- First gear on a small DC motor. One pinion must serve two gearboxes.
- Datum: the motor's face, z along the shaft.
- Shaft: 2.3 mm plain round, up to z 12. The motor's boss ends at z 2.
- Screw heads stand 5.5 mm from the axis, up to z 4.1.
- Gearbox A: wheel of 46 teeth, 14.5 mm away, teeth from z 3 to 7.3.
- Gearbox B: wheel of 56 teeth, 17 mm away, teeth from z 3 to 6.5.
- Both wheels are plastic, module 0.5, 20 degrees, profile shift −0.3.
- Ratios wanted: 3.8 and 4.7.
- Torque up to 0.018 N m in both directions, speed up to 9,500 rpm.
- The motor's bearings must not be loaded when the pinion goes on.
- 150,000 a year.

Both ratios and both centre distances call for 12 teeth of module 0.5. So few teeth would be undercut, so the profile is shifted by +0.3, which also matches the wheels' −0.3.

I turn the blank from free-cutting brass and hob the teeth. Brass carries heat away from the fast mesh and runs well against plastic. The peak tooth force is 0.018/0.003 = 6 N. On the narrower wheel that makes 6/(3.5 x 0.5 x 0.3) = 11 MPa, which is low for brass.

The pinion is 4.6 mm long and sits from z 2.4 to 7.0, clear of the boss. Its tip radius of 3.65 mm clears the screw heads by 1.8 mm.

A press fit would push on the motor's bearings. The bore is therefore 2.36 mm, for retaining compound on the 2.3 mm shaft. The peak torque shears the bond at only 16 N/33 mm² = 0.5 MPa. A small chamfer runs round the bore's outer end.

CAD program (CadQuery, mm):

```python
"""Motor pinion. Its end toward the motor lies on z = 0, which is 2.4 mm from the motor's face."""

from math import acos, cos, pi, radians, sin, tan
import cadquery as cq

WHEEL_STAGES = ((0.5, 12, 46), (0.6, 13, 52), (0.8, 13, 50))  # module, pinion, wheel: 59 to 1
SHIFT = 0.3


def teeth(module, count, shift=0, turn=0, backlash=0.08):
    """An involute gear of 20 degrees with a tooth at the angle turn; backlash in modules."""
    pitch, angle = module * count / 2, radians(20)
    base, tip, root = pitch * cos(angle), pitch + module * (1 + shift), pitch - module * (1.25 - shift)
    middle = (max(base, root) + tip) / 2 - 0.15 * module

    def involute(a):
        return tan(a) - a

    def half(r):
        return (pi / 2 + 2 * shift * tan(angle) - backlash) / count + involute(angle) - involute(acos(min(base / r, 1)))

    def on(r, k, side):
        a = radians(turn + 360 * k / count) + side * half(r)
        return r * cos(a), r * sin(a)

    outline = cq.Workplane("XY").moveTo(*on(root, 0, -1))
    for k in range(count):
        outline = (
            outline.threePointArc(on(middle, k, -1), on(tip, k, -1))
            .lineTo(*on(tip, k, 1))
            .threePointArc(on(middle, k, 1), on(root, k, 1))
            .lineTo(*on(root, k + 1, -1))
        )
    return outline.close()


PINION_L = 4.6
MOTOR_PINION_BORE = 2.36
stage = WHEEL_STAGES[0]
bore = MOTOR_PINION_BORE

gear = (
    teeth(stage[0], stage[1], SHIFT)
    .extrude(PINION_L)
    .faces(">Z")
    .workplane(origin=(0, 0, PINION_L))
    .cskHole(bore, bore + 0.21, 90)
)

result = gear
```
